This closes the back of a small brushless motor and carries its rear bearing. Zero is the housing's shoulder, plus is rearward; angles run from the lead exit.

- Housing: 40 mm bore behind zero, 38 ahead.
- Bearing: 13 mm outside, from -2 to 2; it must slide. A wave washer behind it needs 0.7 and pushes with 10 N.
- A 7 mm hub turns on the axis from 3 rearward; a 14 mm disc from 4.5.
- Terminal ring: 29 mm across, 19.6 mm bore, rear face at -0.3. Two towers, 3.6 × 10, rise from it to 4.5, centred 12 off the axis at 0 and 180°.
- Four M2.5 screws from the front, 17 off the axis at 60, 120, 240 and 300°, clamp the motor.
- A circuit board rests at 9.7 (M2, at 60 and 240°) and a cap at 12.5 (M2.5, at 120 and 300°), all 12.8 off the axis.

Dry, warm. 10,000 a year.

Posts, windows and a hollow front face on one small disc call for die casting, in A380. Only the seats that centre the rotor are turned, in one chucking: a 39.96 mm register, its shoulder and the bearing seat.

The seat is 13.02 mm, so the bearing slides under its washer, and its floor lies at 2.7 mm. A hole of 9.5 mm lets the hub through. A ring-shaped room in the front face clears the terminal ring and leaves a web 2 mm thick. Two windows through that web pass the towers with about 0.4 mm a side, after 3° of draft.

Four posts, 5 mm across at the top, grow from the rear face: two to 9.7 mm for the board, two to 12.5 mm for the cap. They are tapped 5 mm deep. The clamping screws thread straight into the 4 mm rim, so no nuts are needed.

The part in build123d (millimetres):

```python
"""Rear shield."""

import math
from build123d import *

EDGE = 0.3
SLIP = 0.04
FREE_FIT = 0.02
TAP_DRILL = {2: 1.6, 2.5: 2.05, 3: 2.5, 4: 3.3, 10: 8.5}
CAST_DRAFT = 3
CAST_FILLET = 0.7
MOTOR_END = 134
SHIELD_D = 40
HUB_D = 17.4
REAR_HUB_PROUD = 2.2
HUB_HOLE = 9.5
ROTOR_BEARING = (5, 13, 4)
REAR_BEARING_AT = 115.5
ROTOR_SEAT_D = ROTOR_BEARING[1] + FREE_FIT  # the bearing slides under the wave washer
WAVE_GAP = 0.7
REAR_SHIELD_AT, REAR_SHIELD_T, REAR_WEB, REGISTER_L, REAR_RIM_D, END_TURN_ROOM_D = 117.5, 4, 2, 2, 39.4, 30.4
WINDOW, WINDOW_CORNER = (4.6, 11), 1.2  # two of them pass the towers of the terminal ring
BOLT_R = 17
BOLT_ANGLES = (60, 120, 240, 300)
BOLT_M = 2.5
POST_R, POST_D, POST_DRAFT, POST_TAPPED, POST_DRILLED = 12.8, 5, 1.5, 5, 6
BOARD_POSTS = (60, 240)
CAP_POSTS = (120, 300)
BOARD_M = 2
CAP_M = 2.5
TOWER_X = 12
BOARD_AT = 127.2
CAP_WALL = 1.8
CAP_WELL_DEPTH = 2.2


def polar(radius, angle):
    return radius * math.cos(math.radians(angle)), radius * math.sin(math.radians(angle))


def lean(height, draft):
    return height * math.tan(math.radians(draft))


def chamfered(corners):
    """Corners (diameter, z), or (diameter, z, chamfer), as plain points."""
    points = []
    for k, (d, z, *size) in enumerate(corners):
        for other in (corners[k - 1], corners[(k + 1) % len(corners)]) if size else ():
            share = size[0] / math.hypot((other[0] - d) / 2, other[1] - z)
            points.append((d + (other[0] - d) * share, z + (other[1] - z) * share))
        if not size:
            points.append((d, z))
    return points


def half_section(*corners):
    with BuildSketch(Plane.XZ) as section:
        with BuildLine():
            Polyline([(d / 2, z) for d, z in chamfered(corners)], close=True)
        make_face()
    return section.sketch


def sunk_hole(d, depth, sink=EDGE):
    """A hole down from z = 0, with a chamfered mouth."""
    with BuildPart() as hole:
        revolve(half_section((0, 0), (d + 2 * sink, 0), (d, -sink), (d, -depth), (0, -depth)), Axis.Z)
    return hole.part


def tapped_hole(size, depth, drilled, sink=EDGE):
    """A blind thread down from z = 0, with the tap drill's hole and point under it."""
    core = TAP_DRILL[size]
    with BuildPart() as hole:
        add(sunk_hole(size, depth, sink))
        revolve(half_section((0, -depth), (core, -depth), (core, -drilled), (0, -drilled - 0.3 * core)), Axis.Z)
    return hole.part


BOLT_PLACES = [polar(BOLT_R, angle) for angle in BOLT_ANGLES]


def facing_front(z):
    return Plane.XY.offset(z).rotated((180, 0, 0))


POST_TOP = {BOARD_POSTS: BOARD_AT - REAR_SHIELD_AT, CAP_POSTS: MOTOR_END - CAP_WELL_DEPTH - CAP_WALL - REAR_SHIELD_AT}


def rear_shield_posts():
    with BuildPart() as posts:
        for angles, top in POST_TOP.items():
            with Locations(*[(*polar(POST_R, angle), REAR_SHIELD_T) for angle in angles]):
                height = top - REAR_SHIELD_T
                Cone(POST_D / 2 + lean(height, POST_DRAFT), POST_D / 2, height, align=(Align.CENTER, Align.CENTER, Align.MIN))
    return posts.part


def rear_shield_room():
    """The cored room over the terminal ring, and the two windows from it through the web."""
    mouth, depth = -REAR_HUB_PROUD - 1, REAR_SHIELD_T - REAR_WEB
    side = 2 * lean(depth - mouth, 2 * CAST_DRAFT)
    with BuildPart() as room:
        revolve(half_section((HUB_D, mouth), (END_TURN_ROOM_D + side / 2, mouth), (END_TURN_ROOM_D - side / 2, depth), (HUB_D + side, depth)), Axis.Z)
        fillet(room.edges().group_by(Axis.Z)[-1], CAST_FILLET)
        with BuildSketch(Plane.XY.offset(depth - 1)):
            with PolarLocations(TOWER_X, 2):
                RectangleRounded(*WINDOW, WINDOW_CORNER)
        extrude(amount=REAR_WEB + 1, taper=CAST_DRAFT)
    return room.part


ROOM_MIDDLE_D = (HUB_D + END_TURN_ROOM_D) / 2
REAR_SEAT_FLOOR = REAR_BEARING_AT + ROTOR_BEARING[2] + WAVE_GAP - REAR_SHIELD_AT
REAR_RIM_END_D = REAR_RIM_D - 2 * lean(REAR_SHIELD_T - REGISTER_L, CAST_DRAFT)

with BuildPart() as shield:
    revolve(half_section(
        (ROTOR_SEAT_D, -REAR_HUB_PROUD, EDGE), (ROOM_MIDDLE_D, -REAR_HUB_PROUD), (ROOM_MIDDLE_D, 0), (SHIELD_D - SLIP, 0, EDGE), (SHIELD_D - SLIP, REGISTER_L),
        (REAR_RIM_D, REGISTER_L), (REAR_RIM_END_D, REAR_SHIELD_T), (HUB_HOLE, REAR_SHIELD_T), (HUB_HOLE, REAR_SEAT_FLOOR),
        (ROTOR_SEAT_D, REAR_SEAT_FLOOR)), Axis.Z)
    add(rear_shield_room(), mode=Mode.SUBTRACT)
    add(rear_shield_posts())
    with Locations(*[Pos(*place) * facing_front(0).location for place in BOLT_PLACES]):
        add(sunk_hole(BOLT_M, REAR_SHIELD_T, 0.2), mode=Mode.SUBTRACT)
    for angles, size in ((BOARD_POSTS, BOARD_M), (CAP_POSTS, CAP_M)):
        with Locations(*[(*polar(POST_R, angle), POST_TOP[angles]) for angle in angles]):
            add(tapped_hole(size, POST_TAPPED, POST_DRILLED, 0.2), mode=Mode.SUBTRACT)

result = shield.part
```
